Four brass M6 studs, 32 mm apart in a row, connect a generator's 400 V leads to the site cable and need an insulating mount on the earthed steel back of a terminal box. Each stud has a hexagon head 12.7 mm across flats and 4 mm high, which mustn't turn when its nut is tightened from the front. If the turbine runs away the voltage reaches 1,090 V, for which we want 16 mm between live heads and the steel behind; two M5 screws 150 mm apart hold the part, and it has 220 × 60 mm of room on the box's back.

The 16 mm behind the heads decides the thickness. I sink each head into a pocket from the back, 20 mm deep. The 4 mm head sits at the pocket's floor and leaves 16 mm to the steel. Another 6 mm of board in front takes the nut's pull, so the block is 26 mm thick.

The pockets are 12.9 mm wide, only 0.2 mm more than the heads, so their sides stop the studs from turning. They're 20 mm long with 3.5 mm corner radii, which a milling cutter leaves naturally and the hexagon's points don't reach.

Phenolic laminate insulates, stays stiff under a tightened nut and mills cleanly from plate, so 100 boards a year need no mould. At 170 × 36 mm the board leaves 10 mm beyond each fixing screw. Between neighbouring pockets, 19 mm of solid material separates the phases.

CAD program (CadQuery, mm):

```python
"""Terminal board."""

import cadquery as cq

BOARD_SIZE, BOARD_CORNER, BOARD_SCREW_SPAN, STUDS, STUD_PITCH, STUD_SINK = (170, 36, 26), 4, 150, 4, 32, 20
STUD_HOLE = 6.2
STUD_POCKET = (12.9, 20, 3.5)
CLEAR = {4: 4.5, 5: 5.5, 6: 6.6, 8: 9, 10: 11, 12: 13.5, 16: 17.5}

length, width, t = BOARD_SIZE
pocket_length, pocket_width, pocket_corner = STUD_POCKET

board = cq.Workplane("YZ").rect(length, width).extrude(t).edges("|X").fillet(BOARD_CORNER)
pockets = (
    cq.Workplane("YZ")
    .rarray(STUD_PITCH, 1, STUDS, 1)
    .rect(pocket_length, pocket_width)
    .extrude(STUD_SINK)
    .edges("|X")
    .fillet(pocket_corner)
)
stud_holes = cq.Workplane("YZ").rarray(STUD_PITCH, 1, STUDS, 1).circle(STUD_HOLE / 2).extrude(t)
screw_holes = cq.Workplane("YZ").rarray(BOARD_SCREW_SPAN, 1, 2, 1).circle(CLEAR[5] / 2).extrude(t)

result = board.cut(pockets).cut(stud_holes).cut(screw_holes)
```
